Design the seal round a servo's lead socket. Datum: the case's outer end face, on the socket's axis.

- Case window: 10.7 x 6.2 mm with 1.3 mm corner radii, in a wall 1 mm thick. Behind the wall's long edges a flat 4.9 mm wide is free, centred.
- Inside stands a rigid plug guide, 9.5 x 4.8 mm with 0.8 mm radii. Its front face is 5.8 mm behind the datum, and its outside is free for at least 2 mm further in.
- The plug passes through to the guide's 7.9 x 2.75 mm mouth.
- The part goes in from outside, after the guide is in place, and must stay put when the lead is pulled out.
- Mud, splashes, grease, −10 to 60 °C.
- 3,000 a year.

One piece of nitrile rubber seals both places and resists the grease. It is pressed in a two-plate mould that parts behind the flange; the small undercuts strip out because the rubber gives.

The sleeve is 0.15 mm larger than the window on every side, which makes the outer seal. At its inner end a cuff 1.8 mm long, 0.1 mm smaller all round than the plug guide, stretches over the guide's nose.

A flange of 12.5 x 8 mm covers the window's edge by 0.9 mm. It is 1.7 mm thick with a 0.8 mm chamfer. Two wedge-shaped beads snap behind the 1 mm wall and hold against the pull of the plug. They are 4.8 mm wide, to stay on the flat part of the wall, and reach 0.4 mm past the window.

The opening of 8.6 x 4.4 mm lets the plug through with room to spare and leaves at least 1.05 mm of rubber round it in the sleeve.

CAD program (FreeCAD, mm):

```python
"""Socket surround. z = 0 lies on the case's end face and +z points out of it."""

import FreeCAD as App
import Part
from FreeCAD import Vector

WALL = 1
SMALL_LEAD = 0.2
FLANGE, FLANGE_T, FLANGE_CHAMFER = (12.5, 8, 1.9), 1.7, 0.8  # width, height, corner radius
OPENING, OPENING_DEPTH = (8.6, 4.4, 0.5), 5.8
SHROUD = (9.5, 4.8, 0.8)
WINDOW = (10.7, 6.2, 1.3)
BEAD_W, BEAD_H, BEAD_L = 4.8, 0.4, 1.2
SLEEVE_SQUEEZE, CUFF_L, CUFF_SQUEEZE = 0.15, 1.8, 0.1  # the rubber seals in the window and round the shroud's nose


def grown_by(size, step):
    """A rounded rectangle's width, height and corner radius, so much larger all round."""
    return size[0] + 2 * step, size[1] + 2 * step, size[2] + step


def rounded_block(size, bottom, top):
    """A block with rounded upright edges, centred on the z axis."""
    width, height, radius = size
    block = Part.makeBox(width, height, top - bottom, Vector(-width / 2, -height / 2, bottom))
    upright = [e for e in block.Edges if e.BoundBox.ZLength > (top - bottom) / 2]
    return block.makeFillet(radius, upright)


end = -OPENING_DEPTH - CUFF_L

flange = rounded_block(FLANGE, 0, FLANGE_T)
flange = flange.makeChamfer(FLANGE_CHAMFER, [e for e in flange.Edges if abs(e.CenterOfMass.z - FLANGE_T) < 1e-4])
sleeve = rounded_block(grown_by(WINDOW, SLEEVE_SQUEEZE), end, 0)

# two beads that snap behind the wall
x, y = -BEAD_W / 2, WINDOW[1] / 2
profile = Part.makePolygon([
    Vector(x, y, -WALL),
    Vector(x, y, -WALL - BEAD_L),
    Vector(x, y + BEAD_H, -WALL - BEAD_L / 4),
    Vector(x, y + BEAD_H, -WALL),
    Vector(x, y, -WALL),
])
bead = Part.Face(profile).extrude(Vector(BEAD_W, 0, 0))
other_bead = bead.mirror(Vector(0, 0, 0), Vector(0, 1, 0))

surround = flange.multiFuse([sleeve, bead, other_bead]).removeSplitter()
surround = surround.cut(rounded_block(OPENING, -OPENING_DEPTH, FLANGE_T))
surround = surround.cut(rounded_block(grown_by(SHROUD, -CUFF_SQUEEZE), end, -OPENING_DEPTH))  # the cuff
surround = surround.removeSplitter()
surround = surround.makeChamfer(SMALL_LEAD, [e for e in surround.Edges if abs(e.CenterOfMass.z - end) < 1e-4])

result = surround
Part.show(result)
```
